When a 690 V fuse switch opens under load, an arc forms between a 6 mm thick blade and its contact, and a stack of three of these plates beside it must draw it in, split it and cool it. Each plate slides into a pair of plastic grooves 34.5 mm deep, 31.8 mm across and 2.2 mm high at the mouth and narrowing by half a degree a side; beyond them a duct about 27 mm wide runs on for 8 mm, and a stop stands 1.8 mm or more behind the mouth. The blade moves through the stack on its centre line, its end about 18 mm inside the mouth, and 270,000 plates are needed a year.

Only a magnetic metal pulls the arc in, so the plate is plain DC01 steel, 1.5 mm thick, blanked in one stroke, tumbled and zinc-plated.

It is a U. The notch is 11 mm wide, which leaves 2.5 mm on each side of the blade, and narrows to 3 mm at its root, 10.5 mm inside the grooves' mouth and clear of the blade's end. Two legs reach on past the grooves; they are 26 mm wide overall there, to fit the duct.

The plate needs no fastener. Its sides widen from 31 mm at the shoulders to 31.9 mm at the back, so it runs in freely and wedges by a few hundredths a side at the mouth. Its back edge stands 1.5 mm out of the grooves, just short of the stop, which keeps it in if the wedge loosens. The corners are rounded by 0.75 mm.

The model, in FreeCAD:

```python
"""Arc plate."""

import FreeCAD as App
import Part
from FreeCAD import Vector

SWING = 2.5  # the legs end so much shorter, as the duct's end wall stands back to let the fuse swing past
ARC_T = 1.5
ARC_W = (31, 31.9)
ARC_Y = (41 + SWING, 87)
ARC_NOTCH_W, ARC_NOTCH_END, ARC_TIPS_W, ARC_SHOULDER = 11, 72, 26, 51.5


def both_sides(half):
    return [(-x, z) for x, z in reversed(half)] + half


def arc_outline():
    """The U-shaped arc plate reaches past its grooves into the duct, wedges at their mouth, and is kept in by the stop.

    Y counts from its back, 1.5 outside the mouth; ARC_Y, ARC_NOTCH_END and ARC_SHOULDER count from the fuse's middle, 85.5 from the mouth.
    """
    tip, shoulder, root = (y - ARC_Y[1] for y in (ARC_Y[0], ARC_SHOULDER, ARC_NOTCH_END))
    return both_sides([(1.5, root + 3), (ARC_NOTCH_W / 2, root - 1), (ARC_NOTCH_W / 2, tip), (ARC_TIPS_W / 2, tip),
                       (ARC_TIPS_W / 2, shoulder), (ARC_W[0] / 2, shoulder), (ARC_W[1] / 2, 0)])


points = [Vector(x, y, 0) for x, y in arc_outline()]
outline = Part.Face(Part.makePolygon(points + points[:1]))
plate = outline.extrude(Vector(0, 0, ARC_T))
corners = [e for e in plate.Edges if abs(e.CenterOfMass.z - ARC_T / 2) < 0.01]
plate = plate.makeFillet(ARC_T / 2, corners)

result = plate
Part.show(result)
```
